- A knob for the menu of a garden robot, turned and pressed by a finger, sometimes wet or gloved.
- Datum: top of the control deck, on the dial's axis.
- Encoder shaft: 6 mm, finely knurled, ends 9 above the deck; its push travel is 0.5.
- Encoder bush: 7 mm, ends 2.8 above the deck. Its nut is 10 across flats and 2 high.
- Neighbours: a display window and four keys, their near edges all about 32 from the axis.
- A lid closes about 25 above the deck.
- The knob must stay on the shaft without play and without a loose part.
- Rain reaches it when the lid is open.
- Quantity: 60,000 a year.

A 36 mm knob gives a gloved finger a good lever and still leaves 14 mm to the keys and the display. It stands 13 mm above the deck, well under the lid. Its rim hangs 1 mm clear, twice the push travel, so the switch closes before the rim touches.

It is moulded in ASA for sun and rain. The knob is hollow, with a 2 mm top and a thin skirt, so the top doesn't sink outside the boss. Over the boss it will: the moulded core stops at 9.5 mm and leaves 3.5 mm of plastic there. Before the mould is made, the core pin must be lengthened to reach 11 mm, which leaves 2 mm; a fine texture on the top hides the faint ring that the boss's 2.6 mm wall may still draw. Eighteen shallow flutes give grip.

The central boss starts at 3.6 mm, clear of the bush and nut. Its hole is drilled after moulding, because a cored hole would taper and grip at one end only. At 5.9 mm it bites on the 6 mm knurl over 5 mm of shaft, above the lead-in chamfer. The hole is full size to 9.5 mm, so the shaft doesn't bottom before the boss is home.

The model, in build123d:

```python
"""Jog dial."""

import math
from build123d import *

WALL = 3
DRAFT, SLIGHT = 1, 0.7  # on walls; on ribs and in bores
DIAL_D = 36


def tan(degrees):
    return math.tan(math.radians(degrees))


def outline(corners, z=0, inset=0, shift=0):
    """A closed wire of lines and arcs through corners (x, y, radius), set in by inset and shifted along Y."""
    if sum(a[0] * b[1] - a[1] * b[0] for a, b in zip(corners, corners[1:] + corners[:1])) < 0:
        corners = corners[::-1]
    points, runs = [Vector(c[0], c[1] + shift, z) for c in corners], []
    for k, p in enumerate(points):
        a, b = (p - points[k - 1]).normalized(), (points[(k + 1) % len(points)] - p).normalized()
        turn = math.atan2(a.cross(b).Z, a.dot(b))
        p += Vector(-a.Y - b.Y, a.X + b.X) * (inset / (1 + a.dot(b)))
        r = max(corners[k][2] - inset * math.copysign(1, turn), 0.3) if corners[k][2] else 0
        reach, rise = r * math.tan(abs(turn) / 2), r / math.cos(turn / 2) - r
        runs.append((p - a * reach, p + (b - a).normalized() * rise, p + b * reach) if r else (p,))
    edges = []
    for run, ahead in zip(runs, runs[1:] + runs[:1]):
        edges += [Edge.make_three_point_arc(*run)] if len(run) > 1 else []
        edges += [Edge.make_line(run[-1], ahead[0])] if (run[-1] - ahead[0]).length > 1e-6 else []
    return Wire(edges)


def turned(profile, x=0, y=0):
    """A profile (r, z), with a radius at a corner where wanted, revolved about Z."""
    return Pos(x, y) * Solid.revolve(Plane.XZ * Face(outline([(*p, 0)[:3] for p in profile])), 360, Axis.Z)


def post(x, y, z0, z1, d, draft=DRAFT):
    """A round post, d across at its tip z1 and thicker toward its root z0."""
    return turned([(0, z0), (d / 2 + abs(z1 - z0) * tan(draft), z0), (d / 2, z1), (0, z1)], x, y)


def bore(x, y, mouth, floor, d, lead=0.4, draft=SLIGHT):
    """A hole with a lead-in chamfer, d across at its floor; one deeper than a wall has draft."""
    depth = abs(floor - mouth)
    way, r = math.copysign(1, floor - mouth), d / 2 + (depth > WALL) * depth * tan(draft)
    return turned([(0, mouth - way * 0.1), (r + lead + 0.1, mouth - way * 0.1), (r, mouth + way * lead), (d / 2, floor), (0, floor)], x, y)


def around(shape, count, first=0):
    return [Rot(0, 0, first + 360 * k / count) * shape for k in range(count)]


def cut(shapes):
    add(shapes, mode=Mode.SUBTRACT)


DIAL_HOLE = (5.9, 3.6, 9.5)  # size, mouth and floor; it bites on the encoder's knurl


def dial_moulding():
    r, (d, mouth, floor) = DIAL_D / 2, DIAL_HOLE
    with BuildPart() as dial:  # z = 0 is the deck's top
        add(turned([(0, 13), (r - 0.8, 13, 1.5), (r, 1), (r - 2, 1), (r - 2.4, 11), (5.2, 11), (5, mouth), (0, mouth)]))
        cut(bore(0, 0, mouth, floor, d - 0.7, 0.7))
        cut(around(post(r + 0.6, 0, 14, 2.5, 2.2, 2), 18))
    return dial.part


d, mouth, floor = DIAL_HOLE
with BuildPart() as dial:
    add(dial_moulding())
    cut(turned([(0, mouth), (d / 2, mouth), (d / 2, floor), (0, floor + d / 2 / tan(59))]))

result = dial.part
```
